Closes one end of a gripper's air cylinder and guides the piston rod. Distances run from mid-cylinder outward.
- Cylinder: 32 mm bore, widening to 34 mm at a shoulder at 36 mm; the housing ends at 42 mm. A 34 x 1.5 internal retaining ring sits from 37 mm.
- Air enters the bore up to 23.4 mm and must stay free.
- Piston stop: polyurethane ring 18 x 28 x 5 mm, face at 16.5 mm.
- Rod: 10 mm, sliding, in a 12 mm long bush of 12 mm outside diameter.
- Seals: U-cup 10 x 14 x 2.8, wiper 10 x 16 x 3, O-ring 28.5 x 2 to the cylinder.
- Load: 580 N outward at 8 bar, and 300 N sideways from the rod.
- Coolant outside, grease inside. 1,200 a year.

This piece has to centre a rod in a cylinder, so the outside, the bush seat and the seal grooves are turned in one chucking. I use 7075 and hard anodise it, for low weight and resistance to coolant.

A 33.8 mm flange, 1 mm thick, lies between the shoulder and the retaining ring, which takes the 580 N. No screws are needed, and circlip pliers open it.

From inside out, the bore holds bush, U-cup and wiper in 21 mm. The bush carries 300 N over 10 x 12 mm, only 2.5 MPa.

The inner end is stepped. The full 31.9 mm body starts at 24 mm, clear of the air entry, with a 28 mm nose ahead of it. The stop ring stretches over a 19 mm barb and snaps down onto an 18.3 mm spigot.

The model, in build123d:

```python
"""Rod cover. Z = 0 is its inner end, 19 mm from mid-cylinder, and Z points outward."""

import math
from build123d import *

DRILL_POINT = 140
LEAD_IN = 0.3
SEAL_LEAD, SEAL_LEAD_ANGLE = 0.6, 30  # on ends that pass a seal
STROKE = 22.5  # each jaw
LENGTH = 84
MOUTH_DEPTH = 6
PISTON_W = 10.5
PISTON_X = -(STROKE + PISTON_W) / 2  # its outer face with the jaws closed
DAMPER_T = 5
SPIGOT_D, SPIGOT_L, BARB_D, BARB_L = 18.3, 2.5, 19, 1  # the damper is stretched over the barb
NOSE_D, NOSE_END = 28, 5  # leaves the air drillings open
COVER_X = -PISTON_X + DAMPER_T - SPIGOT_L
COVER_D, FLANGE_D, FLANGE_T = 31.9, 33.8, 1  # hard anodising takes up half the play
FLANGE_AT = LENGTH / 2 - MOUTH_DEPTH - COVER_X
BOSS_D = 22
BOSS_L = 3
COVER_L = FLANGE_AT + FLANGE_T + BOSS_L
COVER_GROOVE_D, COVER_GROOVE_W, COVER_GROOVE_AT = 28.8, 2.65, 10  # O-ring 28.5 x 2
BUSH_D, BUSH_L = 12, 12  # ISO 3547
LAND_D = 10.3
SEAL_GROOVE_D, SEAL_GROOVE_W, SEAL_GROOVE_AT = 14, 3.15, 13.4
WIPER_D = 16
WIPER_T = 3
DOWN = (Align.CENTER, Align.CENTER, Align.MAX)
SEAL_SLOPE = math.tan(math.radians(SEAL_LEAD_ANGLE))
SEAL_LEAD_R = SEAL_LEAD * SEAL_SLOPE


def point_length(d, angle=DRILL_POINT):
    return d / 2 / math.tan(math.radians(angle / 2))


def plain_hole(d, depth, lead_in=0):
    Cylinder(d / 2, depth, align=DOWN, mode=Mode.SUBTRACT)
    if lead_in:
        countersink(d + 2 * lead_in, d)


def countersink(mouth, d, angle=90):
    Cone(d / 2, mouth / 2, point_length(mouth - d, angle), align=DOWN, mode=Mode.SUBTRACT)


def half_section(*corners):
    with BuildSketch(Plane.XZ, mode=Mode.PRIVATE) as section:
        Polygon(*corners, align=None)
    return section.sketch


def ring(inner, outer, length, at=0, mode=Mode.ADD):
    revolve(half_section((inner / 2, at), (outer / 2, at), (outer / 2, at + length), (inner / 2, at + length)), Axis.Z, mode=mode)


def groove(inner, outer, width, at):
    ring(inner, outer, width, at, Mode.SUBTRACT)


def rim(part, d, z):
    """The circular edge of that diameter at that height."""
    return part.edges().filter_by(GeomType.CIRCLE).filter_by(lambda e: abs(e.radius - d / 2) < 1e-4 and abs(e.arc_center.Z - z) < 1e-4)


with BuildPart() as cover:
    revolve(half_section(
        (LAND_D / 2, 0), (BARB_D / 2, 0), (BARB_D / 2, SPIGOT_L), (NOSE_D / 2, SPIGOT_L), (NOSE_D / 2, NOSE_END),
        (COVER_D / 2 - SEAL_LEAD_R, NOSE_END), (COVER_D / 2, NOSE_END + SEAL_LEAD), (COVER_D / 2, FLANGE_AT),
        (FLANGE_D / 2, FLANGE_AT), (FLANGE_D / 2, FLANGE_AT + FLANGE_T), (BOSS_D / 2, FLANGE_AT + FLANGE_T),
        (BOSS_D / 2, COVER_L), (LAND_D / 2, COVER_L)), Axis.Z)
    chamfer(rim(cover, BARB_D, 0) + rim(cover, BOSS_D, COVER_L), LEAD_IN)
    groove(SPIGOT_D, NOSE_D, SPIGOT_L - BARB_L, BARB_L)
    groove(COVER_GROOVE_D, COVER_D, COVER_GROOVE_W, COVER_GROOVE_AT)
    groove(LAND_D, SEAL_GROOVE_D, SEAL_GROOVE_W, SEAL_GROOVE_AT)
    with Locations(Rot(180, 0, 0)):
        plain_hole(BUSH_D, BUSH_L, LEAD_IN)
    with Locations((0, 0, COVER_L)):
        plain_hole(WIPER_D, WIPER_T, LEAD_IN)

result = cover.part
```
